- Lifting point on top of an alternator's steel frame, for handling the alternator in the workshop before it joins its engine.
- The load is the whole alternator, about 740 kg (estimate), on one vertical sling with a shackle.
- Frame: a drum of mild steel, 510 mm outside, axis level. Positions along it are from the alternator's engine-side mounting face.
- The lifting point belongs at 420 mm, on the drum's top line.
- A terminal box begins at 470 mm and rises 170 mm above the drum. Toward the engine the drum's top is free as far as a flange at 176 mm.
- The alternator's feet are cut from 12 mm mild steel plate.
- It stays on the set for life, under a ventilated canopy outdoors.
- One per alternator, 300 a year.

This is a single flat plate, laser cut from the same 12 mm S235 as the feet, welded to the drum and painted with it.

It stands along the drum's axis. There the drum's top line is straight, so the foot needs no curve and gets an 80 mm weld on each side. If the alternator hangs with one end low, the sling still pulls in the plane of the plate. The foot ends at 460 mm, 10 mm short of the terminal box.

The plate is 75 mm high and narrows to 68 mm at the top, with 30 mm corner radii. The shackle's hole is 32 mm, centred 40 mm above the drum.

The load is 740 x 9.81 = 7.3 kN. Above the hole 19 mm of plate remain, which shear at 7,300 / (2 x 19 x 12) = 16 MPa. Beside it are 20.8 mm on each side: 7,300 / (2 x 20.8 x 12) = 15 MPa. Mild steel carries that with ample room for a jerk of the crane.

The part in build123d (millimetres):

```python
"""Alternator lug. The origin is the middle of its foot, on the drum's top line 420 mm from the mounting face; x runs along the drum, z up."""

import math
from build123d import *

FOOT_T = 12
SLING_W = 80
SLING_TOP_W = 68
SLING_H = 75
SLING_R = 30
SLING_HOLE = 32
SLING_Z = 40
X, Y, Z = Vector(1, 0, 0), Vector(0, 1, 0), Vector(0, 0, 1)
AXES = {"X": (Plane.YZ, X), "Y": (Plane.XZ, Y), "Z": (Plane.XY, Z)}


def rounded_line(points, radii, closed):
    """A wire through the points, with each corner rounded by its radius."""
    corners = []
    for k, (p, r) in enumerate(zip(points, radii)):
        if not r:
            corners.append((p,))
            continue
        a, b = (points[k - 1] - p).normalized(), (points[(k + 1) % len(points)] - p).normalized()
        half = math.acos(a.dot(b)) / 2
        run = r / math.tan(half)
        corners.append((p + a * run, p + (a + b).normalized() * (r / math.sin(half) - r), p + b * run))
    edges = []
    for k, corner in enumerate(corners):
        if (k or closed) and (corners[k - 1][-1] - corner[0]).length > 1e-6:
            edges.append(Edge.make_line(corners[k - 1][-1], corner[0]))
        if len(corner) == 3:
            edges.append(Edge.make_three_point_arc(*corner))
    return Wire(edges)


def outline(*corners):
    """A closed sketch through corners (u, v) or (u, v, radius)."""
    if sum(a[0] * b[1] - a[1] * b[0] for a, b in zip(corners, corners[1:] + corners[:1])) < 0:
        corners = corners[::-1]
    return Face(rounded_line([Vector(*c[:2]) for c in corners], [c[2] if len(c) > 2 else 0 for c in corners], True))


def disc(d, u=0, v=0):
    return Face(Wire.make_circle(d / 2, Plane((u, v, 0))))


def pad(axis, start, end, *sketches, mode=Mode.ADD):
    """Extrudes sketches along an axis, from start to end."""
    plane, way = AXES[axis]
    seat = Location(way * min(start, end)) * plane.location
    extrude([seat * s for s in sketches], amount=abs(end - start), dir=way, mode=mode)


def pocket(axis, start, end, *sketches):
    pad(axis, start, end, *sketches, mode=Mode.SUBTRACT)


foot, head = SLING_W / 2, SLING_TOP_W / 2
with BuildPart() as part:
    pad("Y", -FOOT_T / 2, FOOT_T / 2, outline((-foot, 0), (foot, 0), (head, SLING_H, SLING_R), (-head, SLING_H, SLING_R)))
    pocket("Y", -FOOT_T, FOOT_T, disc(SLING_HOLE, 0, SLING_Z))

result = part.part
```
